- Carries a robot's carriage along a covered belt axis. Datum: middle of the slider; x along travel, z = 0 on the body's upper edges.
- Body: 150 mm wide outside, 130 between its walls. The cover's sides begin at z = 22 and its top is at 35, with ribs inside it at y ±54 to ±58 that reach down to z = 19; the slider reaches out between body and cover.
- Four ball blocks, 34 mm wide: x ±48, y ±42, tops at z = -2, M4 threads on 26 x 26 mm, 5 deep.
- Belt clamp: 106 x 50 mm, seated at z = 8, M4 screws at x ±8 and ±40, y ±20.
- End bumpers: 20 mm across, at y ±39, z = 10, met at x = ±80.
- Carriage: a plate with M6 screws at x ±50, y ±83.5; an upright plate on the face y = -90 with M6 at x ±24 and 8 mm dowels at x ±42, all at z = 18.
- Load: 33 kg, tipping moment 105 N m.
- 24 a year.

The gap between body and cover shapes this part. Over the walls the plate is 10 mm thick, from z = 2 to 12, which leaves 2 mm below it and 10 above. Between the walls it goes down to the blocks and is 14 mm thick. Outside, ears 13 mm thick stand 2 mm off the body and rise to z = 44, so the carriage passes 9 mm over the cover.

The tipping moment, over the 167 mm between the ears' middles, and half the weight put about 790 N on the front ear. Where the plate thins, 21.5 mm from the ear's middle, that gives 17 N m on 160 x 10 mm, about 6.4 MPa.

Two pads under the plate locate the blocks of one rail; the other rail's blocks follow. A 4 mm recess seats the belt clamp. Raised strikers at the ends meet the whole face of each bumper.

It is milled from a 6061 block, so that block seats, pads and ears are true to each other, then anodised.

CAD program (FreeCAD, mm):

```python
"""Y slider."""

import FreeCAD as App
import Part
from FreeCAD import Vector

UP = Vector(0, 0, 1)
RIGHT = Vector(1, 0, 0)
FRONT = Vector(0, -1, 0)
SIDES = (-1, 1)
PITCH = {3: 0.5, 4: 0.7, 5: 0.8, 6: 1, 8: 1.25, 16: 2}
CORE = {3: 2.5, 4: 3.3, 5: 4.2, 6: 5, 8: 6.8, 16: 14}
CLEAR = {3: 3.4, 4: 4.5, 5: 5.5, 6: 6.6, 8: 9}
SINK = {3: 6.5, 4: 8, 5: 9.5, 6: 11, 8: 14}
PRESS = 0.02  # the holes for the upright plate's dowels are so much under size, to hold them
REAM_STOCK, REAM_RUN_OUT = 0.2, 0.5
MODULE_W = 150
LEDGE_Z = -30
GUIDE_Y = 42
SLIDER_L, SLIDER_LOW, SLIDER_TOP, EAR_IN, EAR_TOP = 160, 2, 12, 77, 44
Y_EAR = 90
EAR_MIDDLE = (EAR_IN + Y_EAR) / 2
Y_EAR_SCREWS = [(a * 50, b * EAR_MIDDLE) for a in SIDES for b in SIDES]
Y_PLATE = (-SLIDER_L / 2, SLIDER_L / 2)
Y_BLOCK_AT = 48
BLOCK_PAD = (40, 15, 3)
STRIKER = (10, 20)
CLAMP_L = 106
CLAMP_W = 50
CLAMP_Z = 8
CLAMP_SCREWS = [(x, s * 20) for x in (-40, -8, 8, 40) for s in SIDES]
STOP = (60, 20)
STOP_Y = 39
CORNER_R = 10.5
RAIL_15 = (15, 15, 60, 4, 7.5, 5.3, 28, 34, 61.4, 26, 26, 5)
UPRIGHT_SCREWS, UPRIGHT_DOWELS = [(s * x, z) for s in SIDES for x, z in ((24, 18), (36, 51))], [(s * 42, 18) for s in SIDES]


def block(x, y, z):
    """A box between two values on each axis."""
    return Part.makeBox(max(x) - min(x), max(y) - min(y), max(z) - min(z), Vector(min(x), min(y), min(z)))


def mid(width, at=0):
    return at - width / 2, at + width / 2


def holes(piece, points, way, d, depth):
    """Holes into a face that looks along way."""
    return piece.cut([Part.makeCylinder(d / 2, depth, Vector(*p), way * -1) for p in points])


def tapped(piece, points, way, m, depth, blind=True):
    piece = holes(piece, points, way, m, depth)
    if blind:
        piece = holes(piece, points, way, CORE[m], depth + 3 * PITCH[m])
    return piece


def reamed(piece, points, way, d, depth, blind=True):
    """Dowel holes; a blind one is drilled deeper than it is reamed."""
    piece = holes(piece, points, way, d, depth)
    if blind:
        piece = holes(piece, points, way, round(d) - REAM_STOCK, depth + REAM_RUN_OUT)
    return piece


def counterbored(piece, points, way, m, depth, sink):
    piece = holes(piece, points, way, CLEAR[m], depth)
    return holes(piece, points, way, SINK[m], sink)


def rounded(w, h, r, z, at=(0, 0)):
    """A box between two heights, with round upright edges."""
    box = block(mid(w, at[0]), mid(h, at[1]), z)
    upright = [e for e in box.Edges if e.BoundBox.ZLength > (max(z) - min(z)) / 2]
    return box.makeFillet(r, upright)


def both_halves(half):
    return half + [(-a, b) for a, b in half[::-1] if a]


def block_screws(rail, at, guides, spread=GUIDE_Y):
    return [(s * at + a * rail[9] / 2, g * spread + b * rail[10] / 2) for s in SIDES for g in guides for a in SIDES for b in SIDES]


def block_screw_z(rail):
    return LEDGE_Z + rail[6] + 10.5 - rail[11]


def slider(plate, ear, ear_screws, rail, at):
    """A plate under the lid, with an ear on each side of it. The first rail's blocks lie against two pads, and the bumpers meet four strikers."""
    low, middle, inside = LEDGE_Z + rail[6], sum(plate) / 2, rail[7] / 2 - GUIDE_Y
    half = [(MODULE_W / 2 - 13, low), (MODULE_W / 2 - 13, SLIDER_LOW), (ear, SLIDER_LOW), (ear, EAR_TOP), (EAR_IN, EAR_TOP), (EAR_IN, SLIDER_TOP)]
    points = [Vector(-SLIDER_L / 2, y, z) for y, z in both_halves(half)]
    profile = Part.Face(Part.makePolygon(points + points[:1]))
    piece = profile.extrude(RIGHT * (plate[1] + SLIDER_L / 2))
    if plate[0] > -SLIDER_L / 2:  # not here: this plate is as long as its ears
        piece = piece.cut(rounded(SLIDER_L, 2 * EAR_IN, CORNER_R, (low, SLIDER_TOP), (plate[0] - SLIDER_L / 2, 0)))
    added = []
    for s, end in zip(SIDES, plate):
        added.append(block(mid(BLOCK_PAD[0], middle + s * at), (inside, inside + BLOCK_PAD[1]), (low - BLOCK_PAD[2], low)))
        for k in SIDES:
            added.append(block((end, end - s * STRIKER[0]), mid(STOP[1], k * STOP_Y), (SLIDER_TOP, STRIKER[1])))
    piece = piece.fuse(added).removeSplitter()
    piece = piece.cut(rounded(CLAMP_L + 12, CLAMP_W + 5, 5.5, (CLAMP_Z, SLIDER_TOP), (middle, 0)))
    piece = counterbored(piece, [(middle + x, y, SLIDER_TOP) for x, y in block_screws(rail, at, SIDES)], UP, rail[3], SLIDER_TOP - low, SLIDER_TOP - block_screw_z(rail))
    piece = tapped(piece, [(middle + x, y, CLAMP_Z) for x, y in CLAMP_SCREWS], UP, 4, CLAMP_Z - low + BLOCK_PAD[2], blind=False)
    return tapped(piece, [(x, y, EAR_TOP) for x, y in ear_screws], UP, 6, 16)


piece = slider(Y_PLATE, Y_EAR, Y_EAR_SCREWS, RAIL_15, Y_BLOCK_AT)
piece = tapped(piece, [(x, -Y_EAR, z) for x, z in UPRIGHT_SCREWS if z < EAR_TOP], FRONT, 6, Y_EAR - EAR_IN, blind=False)
piece = reamed(piece, [(x, -Y_EAR, z) for x, z in UPRIGHT_DOWELS], FRONT, 8 - PRESS, Y_EAR - EAR_IN, blind=False)

result = piece.removeSplitter()
Part.show(result)
```
